Design the driven axle of a field robot's wheel: a chain sprocket at one end, a wheel hub at the other, two ball bearings between.

Measure from the outer face of the wall that holds the bearing housing, positive toward the wheel. The bearings are 6206 (30 x 62 x 16) and begin at −18 and +18. A loose sleeve, 38 outside and 30.2 inside, keeps their inner rings apart from −2 to 18. A 40 x 62 x 7 lip seal follows from 34 to 41. The hub, bore 30.02, runs from 44 to 95. The sprocket, bore 30.03, runs from −48 to −18. Both have keyways for 8 x 7 keys, and both must come off with hand tools.

The wheel's middle is at 63 and its tyre touches the ground 202 mm below the axis. It carries 755 N, with up to 600 N sideways when the tyre slides, and up to 130 N m of drive. Mud and water reach the hub side. 200 a year.

The sideways force rules. At the start of the hub's key seat the bending is 755 x 0.0165 + 600 x 0.202 = 134 N m. A 30 mm shaft less an 8 x 4 seat has about 2,290 mm³, so 58 MPa. C45 takes that with room for the notch.

The collar's inside corners, at hub and bearing, see 51 and 54 MPa, and a crack can start in a sharp one. So both have a radius of 0.4, which clears the hub's 0.5 chamfer and the bearing's own.

A 40 mm collar from 34 to 44 does three jobs: the outer bearing stops against it, the seal's lip runs on it, and the hub is drawn up to it. The shaft ends 1 mm inside the faces of hub and sprocket, so an M10 screw and washer in each end clamp the wheel and not the shaft.

The hub's key is 45 long. The sprocket's is 28, which puts 130/0.015/(28 x 3) = 103 MPa on its flank. That key's seat runs out at the shaft's end.

It is turned and the key seats are milled, and zinc keeps off the rust. A coat of 5 to 8 µm adds up to 0.016 to a diameter, so the hub's side is turned to 29.985 first, and the rest is ground after plating: the bearing side to 30.01 for a light press, and the collar by plunging, to Ra 0.2 to 0.8, since a turned spiral would pump past the seal's lip. Grease guards the bared steel. Hub and sprocket keep about 0.02 of play, and slide off by hand.

The part in FreeCAD (millimetres):

```python
"""Axle."""

import math
import FreeCAD as App
import Part
from FreeCAD import Vector

TIGHT, SNUG = 0.02, 0.01  # interference of the keys in their seats; of the bearings' inner rings on the shaft (k5)
HUB_START = 44
HUB_END = 95
AXLE_D, AXLE_COLLAR_D, AXLE_START = 30, 40, -47
AXLE_KEY, HUB_KEY_L, SPROCKET_KEY_L = (8, 7), 45, 28  # DIN 6885 A and B
HUB_KEY_AT, SPROCKET_KEY_AT = 69, -33
WHEEL_BEARING = (30, 62, 16)  # 6206
WHEEL_BEARING_AT = (-18, 18)
SPROCKET_AT = -48
Z = Vector(0, 0, 1)
PITCH = {2.5: 0.45, 3: 0.5, 4: 0.7, 5: 0.8, 6: 1, 8: 1.25, 10: 1.5, 12: 1.75}
# Button screws: d, length, out, point
AXLE_INNER = (10, 20, Z * -1, Vector(0, 0, SPROCKET_AT - 4))
AXLE_OUTER = (10, 20, Z, Vector(0, 0, HUB_END + 4))


def drilled(d, depth, point, down):
    """A drilled hole with its point."""
    hole = Part.makeCylinder(d / 2, depth, point, down)
    tip = Part.makeCone(d / 2, 0, d / 2 / math.tan(math.radians(59)), point + down * depth, down)
    return [hole, tip]


def tap_blind(shape, *rows):
    """Threaded two pitches past the screw's tip, and drilled two and a half deeper."""
    for d, length, out, point in rows:
        pitch = PITCH[d]
        depth = math.ceil(length + 2 * pitch)
        down = out * -1
        shape = shape.cut(Part.makeCylinder(d / 2, depth, point, down))
        for tool in drilled(round(d - pitch + 0.01, 1), math.ceil(2.5 * pitch), point + down * depth, down):
            shape = shape.cut(tool)
    return shape


def spin(profile):
    """Revolves the outline (radius, z) about z."""
    points = [Vector(-r, 0, z) for r, z in profile]
    section = Part.Face(Part.makePolygon(points + points[:1]))
    return section.revolve(Vector(0, 0, 0), Z, 360)


COLLAR_AT = WHEEL_BEARING_AT[1] + WHEEL_BEARING[2]
AXLE_END = HUB_END - 1
KEY_SEAT = 4
CORNER_R = 0.4  # in the collar's inside corners, against cracks; it clears the chamfers of hub and bearing


def axle_profile():
    r, seat, collar = AXLE_D / 2, (AXLE_D + SNUG) / 2, AXLE_COLLAR_D / 2
    return [(0, AXLE_START), (r - 1, AXLE_START), (seat, AXLE_START + 1 + seat - r), (seat, COLLAR_AT), (collar - 1, COLLAR_AT), (collar, COLLAR_AT + 1), (collar, HUB_START), (r, HUB_START), (r, AXLE_END - 1), (r - 1, AXLE_END),
            (0, AXLE_END)]


def key_seat(z, length, height):
    """A round-ended slot along the axle, from the seat's floor outwards."""
    x, r = AXLE_D / 2 - KEY_SEAT, (AXLE_KEY[0] - TIGHT) / 2
    low, high = z - length / 2 + r, z + length / 2 - r
    a, b = Vector(x, -r, low), Vector(x, -r, high)
    c, d = Vector(x, r, high), Vector(x, r, low)
    outline = Part.Wire([
        Part.LineSegment(a, b).toShape(),
        Part.Arc(b, Vector(x, 0, high + r), c).toShape(),
        Part.LineSegment(c, d).toShape(),
        Part.Arc(d, Vector(x, 0, low - r), a).toShape(),
    ])
    return Part.Face(outline).extrude(Vector(height, 0, 0))


def key_seats():
    """The sprocket's runs out at the axle's end."""
    return [key_seat(HUB_KEY_AT, HUB_KEY_L, KEY_SEAT + 1),
            key_seat(SPROCKET_KEY_AT, SPROCKET_KEY_L + AXLE_KEY[0], KEY_SEAT)]


axle = spin(axle_profile())
corners = [e for e in axle.Edges if isinstance(e.Curve, Part.Circle) and e.Curve.Radius < AXLE_D / 2 + 1 and round(e.Curve.Center.z, 3) in (COLLAR_AT, HUB_START)]
axle = axle.makeFillet(CORNER_R, corners)
for seat in key_seats():
    axle = axle.cut(seat)
axle = tap_blind(axle, AXLE_INNER, AXLE_OUTER)

result = axle
Part.show(result)
```
